Last wheel of the reduction in a robot's drive: it turns the axle that carries the road wheel. The axle has a 6 mm square, with corners rounded to 7.96 mm across, from z -7.6 to -1.2. An 11 mm collar follows up to z -0.2. Here z runs outboard from the gearbox's joint plane.

The pinion that drives it has 15 teeth, module 0.8, 20° pressure angle, profile shift +0.35, is nylon, and lies 27.6 mm away from z -7.7 to 0.3. The required ratio is 3.6. Housing faces stand at z -7.8 and 0, and a larger wheel on the pinion's shaft overhangs this gear from z 0.3 up.

Torque at the axle is 0.45 N m steady and 1.45 N m at the peak, at 122 rpm, in grease. The gear goes on the axle from the inboard end. Make it for 4,000 a year.

A ratio of 3.6 from 15 teeth gives 54, and the shift is -0.35 to keep the 27.6 mm centres. The gear is moulded acetal, which pairs well with the nylon pinion.

At the peak the teeth carry 1.45 / 0.0216 = 67 N. With 7 mm of face and a form factor of 0.35 that is about 34 MPa, so the width takes most of the 7.8 mm between the housing faces.

The square seat is 6.06 mm with 0.5 mm corners and a lead-in. Over about 6 mm of contact the axle's flats press on it with 27 MPa at the peak, which acetal bears briefly. A 12 mm recess, 0.7 mm deep, takes the collar, so the gear seats against it and still keeps its full width. Both faces are hollowed to a 2 mm web between a 14.4 mm hub and a 1.6 mm rim, to avoid sinks and an oval tooth ring.

CAD program (CadQuery, mm):

```python
"""Output gear."""

from math import acos, cos, pi, radians, sin, tan
import cadquery as cq

EDGE = 0.3  # chamfers and lead-ins
STAGES = [(0.8, 54, 15), (0.6, 48, 12), (0.5, 53, 12)]  # module, wheel, pinion, from the axle on: 63.6 to 1
SHIFT, THINNING, GEAR_HUBS = 0.35, 0.06, (7.2, 7.4, 4.7)  # radius of each wheel's hub
OUTPUT_Z = (-7.5, -0.5)
SQUARE = 6
COLLAR_D = 11
AXLE_STEPS = (-11, -7.6, -1.2, -0.2, 19.2, 25.4)  # tip, gear seat, collar, journal, hub seat, end


def teeth(plane, module, count, shift, start):
    """An involute gear of 20 degrees, with a tooth at the angle start."""
    pitch, pressure = module * count / 2, radians(20)
    base, tip, root = pitch * cos(pressure), pitch + module * (1 + shift), pitch - module * (1.25 - shift)
    foot = max(base, root)

    def flank(r, middle, side):
        roll = acos(min(base / r, 1))
        half = (module * (pi / 2 + 2 * shift * tan(pressure)) - THINNING) / 2 / pitch + tan(pressure) - pressure - tan(roll) + roll
        angle = radians(middle) + side * half
        return r * cos(angle), r * sin(angle)

    step = 360 / count
    outline = plane.moveTo(*flank(foot, start, -1))
    for k in range(count):
        middle = start + k * step
        up, down = ([flank(r, middle, side) for r in (foot, (foot + tip) / 2, tip)] for side in (-1, 1))
        if k:
            outline = outline.lineTo(*up[0])
        outline = outline.threePointArc(up[1], up[2]).lineTo(*down[2]).threePointArc(down[1], down[0])
    return outline.close()


def gear_web(gear, stage, z0, z1):
    """Hollows both faces of a wheel down to a web."""
    (module, count, _), hub = STAGES[stage], GEAR_HUBS[stage]
    rim, middle = module * (count / 2 - 1.6) - 1.6, (z0 + z1) / 2
    for face, floor in ((z0, middle - 1), (z1, middle + 1)):
        hollow = (
            cq.Workplane("XZ")
            .polyline([(hub, face), (rim, face), (rim - 0.2, floor), (hub + 0.2, floor)])
            .close()
            .revolve(360, (0, 0, 0), (0, 1, 0))
        )
        gear = gear.cut(hollow)
    return gear


def square_seat(gear, mouth, floor):
    """A seat for one of the axle's squares, with its lead-in."""
    side = SQUARE + 0.06
    seat = (
        cq.Workplane("XY", origin=(0, 0, floor))
        .rect(side, side)
        .extrude(mouth - floor)
        .edges("|Z")
        .fillet(0.5)
    )
    rim = cq.selectors.BoxSelector((-side, -side, mouth - 0.1), (side, side, mouth + 0.1), boundingbox=True)
    return gear.cut(seat).edges(rim).edges(cq.selectors.BoxSelector(
        (-side / 2 - 0.1, -side / 2 - 0.1, mouth - 0.1),
        (side / 2 + 0.1, side / 2 + 0.1, mouth + 0.1),
        boundingbox=True,
    )).chamfer(EDGE) if False else gear.cut(seat).edges(cq.selectors.BoxSelector(
        (-side / 2 - 0.1, -side / 2 - 0.1, mouth - 0.1),
        (side / 2 + 0.1, side / 2 + 0.1, mouth + 0.1),
        boundingbox=True,
    )).chamfer(EDGE)


module, count, _ = STAGES[0]
gear = teeth(cq.Workplane("XY", origin=(0, 0, OUTPUT_Z[0])), module, count, -SHIFT, 180 / count).extrude(OUTPUT_Z[1] - OUTPUT_Z[0])
gear = gear_web(gear, 0, *OUTPUT_Z)
gear = gear.cut(
    cq.Workplane("XY", origin=(0, 0, AXLE_STEPS[2])).circle((COLLAR_D + 1) / 2).extrude(OUTPUT_Z[1] - AXLE_STEPS[2])
)
gear = square_seat(gear, AXLE_STEPS[2], OUTPUT_Z[0])

result = gear
```
